- Three motor wires enter the sealed arm of a floating drone through one slot. This part closes the slot round them.
- Slot, with its centre as datum: 10.4 x 5.4 mm, corners R2.3, through a wall 3.9 mm thick.
- Wires: silicone insulated, 2.3 mm across, in a row along the slot at 3.1 mm pitch, centred.
- It is pushed in from outside and must stay put when the wires are drawn through and tugged.
- Salt water and sun outside, up to 1 m of water (10 kPa); dry electronics inside.
- 12,000 a year.

It has to seal twice: against the slot and against each wire. One soft plug can do both by being too big outside and too small inside. I mould it in EPDM, which stands sun and salt water.

The body is 11.1 x 6.1 mm, so the slot squeezes it by 0.35 mm a side. Each wire has its own 2.0 mm hole, 0.3 mm under the wire. A single hole for all three would leave gaps between them. At 3.1 mm pitch there is 1.1 mm of rubber between holes.

A lip 1 mm thick, 0.9 mm larger than the slot all round, stops the plug outside, and water pressure pushes it onto the wall. Behind the wall a bead 0.7 mm larger a side catches it against a tug. The bead tapers to less than the slot's size, so it finds its way in, and it is small enough to strip from the mould.

The model, in build123d:

```python
"""Motor grommet. A plug with a lip outside the wall, a bead inside it, and a tight hole for each wire."""

import math
from build123d import *

DRAFT = 1
LEAD_PAD_TOP = 18.8
LEAD_PAD_UNDER = 14.9
GROMMET_L, GROMMET_W, GROMMET_LIP = 10.4, 5.4, 0.9
GROMMET_GRIP, GROMMET_BEAD, GROMMET_BORE = 0.35, 0.7, 0.87  # a side over its hole, and a wire's hole as a share of the wire
PHASE_D = 2.3
PHASE_PITCH = 3.1


def turned(*profile):
    """A solid of revolution about z, from (radius, z) corners."""
    return Solid.revolve(Face(Wire.make_polygon([(r, 0, z) for r, z in profile])), 360, Axis.Z)


def post(d, z0, z1, at=(0, 0), draft=0.5):
    """A round boss or hole, d across at z0, that widens toward z1 by its draft."""
    grown = d / 2 + abs(z1 - z0) * math.tan(math.radians(draft))
    return turned((0, z0), (d / 2, z0), (grown, z1), (0, z1)).moved(Pos(*tuple(at)[:2]))


def pad(length, width, corner, z0, z1, at=(0, 0), draft=DRAFT):
    """A rounded block, of that size at z0, that widens toward z1 by its draft."""
    with BuildPart() as block:
        with BuildSketch(Plane(origin=(*tuple(at)[:2], z0))):
            RectangleRounded(length, width, corner) if corner else Rectangle(length, width)
        extrude(amount=abs(z1 - z0), dir=(0, 0, math.copysign(1, z1 - z0)), taper=-draft)
    return block.part.solid()


def grommet_shape(grow, z0, z1, at=(0, 0), draft=DRAFT):
    return pad(GROMMET_W + 2 * grow, GROMMET_L + 2 * grow, GROMMET_W / 2 + grow - 0.4, z0, z1, at, draft)


wall = LEAD_PAD_TOP - LEAD_PAD_UNDER
with BuildPart() as grommet:
    add(grommet_shape(GROMMET_LIP, 0, 1, draft=0))
    add(grommet_shape(GROMMET_GRIP, 0, -wall, draft=0))
    add(grommet_shape(GROMMET_BEAD, -wall, -wall - 1.2, draft=-35))
    add([post(round(GROMMET_BORE * PHASE_D, 1), 2, -wall - 2, (0, k * PHASE_PITCH), 0) for k in (-1, 0, 1)], mode=Mode.SUBTRACT)

result = grommet.part
```
